- Guides a servo's lead out through the case wall and protects it where it bends. Pupils tug and twist the lead by hand.
- Datum: the wall's outer face on the lead's axis.
- Wall: 1.3 mm thick, with a notch 5.2 wide and 2.6 high centred on the axis. The notch is open on one long side until a second case piece closes it.
- Lead: three 1.3 mm cores side by side, 3.9 x 1.3 overall, threaded through before soldering.
- Outside: the chassis leaves 8 mm of width and 6 mm of length.
- Inside: a circuit board lies 2.05 mm above the axis.
- Indoor air, 5 to 40 °C.
- Yearly need: 50,000.

A soft part can seal, grip and bend in one piece, so this is a TPE moulding. A slide forms the way for the lead.

Two flanges of 6.4 x 3.6 x 1 mm straddle the wall and stop the grommet from pulling through. The inner one reaches 1.8 mm above the axis and so passes under the board. The neck between them is 2.9 mm high in a 2.6 mm notch. Closing the case squeezes it onto the lead by 0.3 mm.

The way is 3.9 x 1.3 mm at the inner end, the lead's own size, and widens outward, which makes threading easier and lets the slide draw. Outside, a nose tapers from 5.9 x 3.1 to 5.2 x 2.7 mm, so it bends more easily towards its tip. Its mouth flares by 0.2 mm a side to spare the cores a sharp edge. Flange and nose stand out 5.2 mm, inside the 6 mm allowed.

The squeeze alone would keep the grommet in the wall but let the lead slip through it. The way's draft takes up 0.03 mm of the squeeze. With 5 MPa for a TPE of about 70 Shore A, the rest presses with 0.27 / 1.57 x 5 = 0.9 MPa on 3.9 x 1.35 mm, or 4.5 N. At a friction of 0.5 on two faces that holds about 5 N, or perhaps 10 N as the notch confines the rubber. A hand easily tugs with 20 N, and the solder joints would take the difference. So the lead, once threaded and before soldering, gets an insulated crimp sleeve against the inner flange, 6 mm wide, 2 mm high and 3 mm long: it passes under the board, but not through the 5.2 mm notch.

The sleeve is crimped to 3.9 x 1 mm inside, which the three cores fill. That squeezes the 0.8 mm of soft PVC in each core's height by 0.3 mm. At about 10 MPa for the PVC it presses with 0.3 / 0.8 x 10 = 3.75 MPa on 3.9 x 3 mm, or 44 N. At a friction of 0.5 on two faces that holds 44 N, and still 22 N if the PVC relaxes by half, where a sleeve 2 mm long would keep only 15 N. Under a tug the sleeve can sink into the soft flange by up to 1 mm before the wall stops it, so the cores are soldered with 1.5 mm of slack behind it.

The part in CadQuery (millimetres):

```python
"""Grommet. The lead's middle is on the X axis and leaves toward -X; the wall's outer face is at x = -20.4, and the board lies toward +Z.

The crimp sleeve on the lead bears on the inner flange, at GROMMET_END.
"""

from math import radians, tan
import cadquery as cq

LENGTH = 40.8
DRAFT = 0.5
WALL = 1.3
LIP_PLAY = 0.05
LEAD_IN = 0.3
FLANGE_WIDTH, FLANGE_HEIGHT, FLANGE_THICK = 6.4, 3.6, 1
NOSE_ROOT, NOSE_TIP, NOSE_LENGTH, NOSE_R = (5.9, 3.1), (5.2, 2.7), 4.2, 0.5
MOUTH_DEPTH, MOUTH_FLARE = 1.2, 0.2
NECK_WIDTH, NECK_HEIGHT, NECK_SQUEEZE = 5.2, 2.6, 0.3  # the notch, and what it squeezes the neck onto the lead
WIRE_D = 1.3
ROOM_X = LENGTH / 2 - WALL
END_WALL_X = -LENGTH / 2
NOSE_X, GROMMET_END = END_WALL_X - FLANGE_THICK - NOSE_LENGTH, -ROOM_X + LIP_PLAY + FLANGE_THICK


def lead_way(overrun=1.0):
    """The way through the grommet: it narrows from a flared mouth in the nose to the inner flange, where it ends at the lead's own size."""
    sections = []
    for x, flare in ((NOSE_X - overrun, MOUTH_FLARE), (NOSE_X, MOUTH_FLARE), (NOSE_X + MOUTH_DEPTH, 0), (GROMMET_END + overrun, 0)):
        grow = 2 * ((GROMMET_END - x) * tan(radians(DRAFT)) + flare)
        section = cq.Workplane("YZ", origin=(x, 0, 0)).slot2D(3 * WIRE_D + grow, WIRE_D + grow)
        sections.append(section.val())
    return cq.Workplane(obj=cq.Solid.makeLoft(sections, True))


grommet = (
    cq.Workplane("YZ", origin=(END_WALL_X, 0, 0))
    .rect(NECK_WIDTH, NECK_HEIGHT + NECK_SQUEEZE)
    .extrude(-ROOM_X + LIP_PLAY - END_WALL_X)
)
for x in (END_WALL_X - FLANGE_THICK, -ROOM_X + LIP_PLAY):
    flange = (
        cq.Workplane("YZ", origin=(x, 0, 0))
        .rect(FLANGE_WIDTH, FLANGE_HEIGHT)
        .extrude(FLANGE_THICK)
        .edges("|X")
        .fillet(LEAD_IN)
    )
    grommet = grommet.union(flange)

nose_tip = cq.Sketch().rect(*NOSE_TIP).vertices().fillet(NOSE_R)
nose_root = cq.Sketch().rect(*NOSE_ROOT).vertices().fillet(NOSE_R)
nose = (
    cq.Workplane("YZ", origin=(NOSE_X, 0, 0))
    .placeSketch(nose_tip, nose_root.moved(cq.Location(cq.Vector(0, 0, NOSE_LENGTH))))
    .loft()
)

result = grommet.union(nose).cut(lead_way())
```
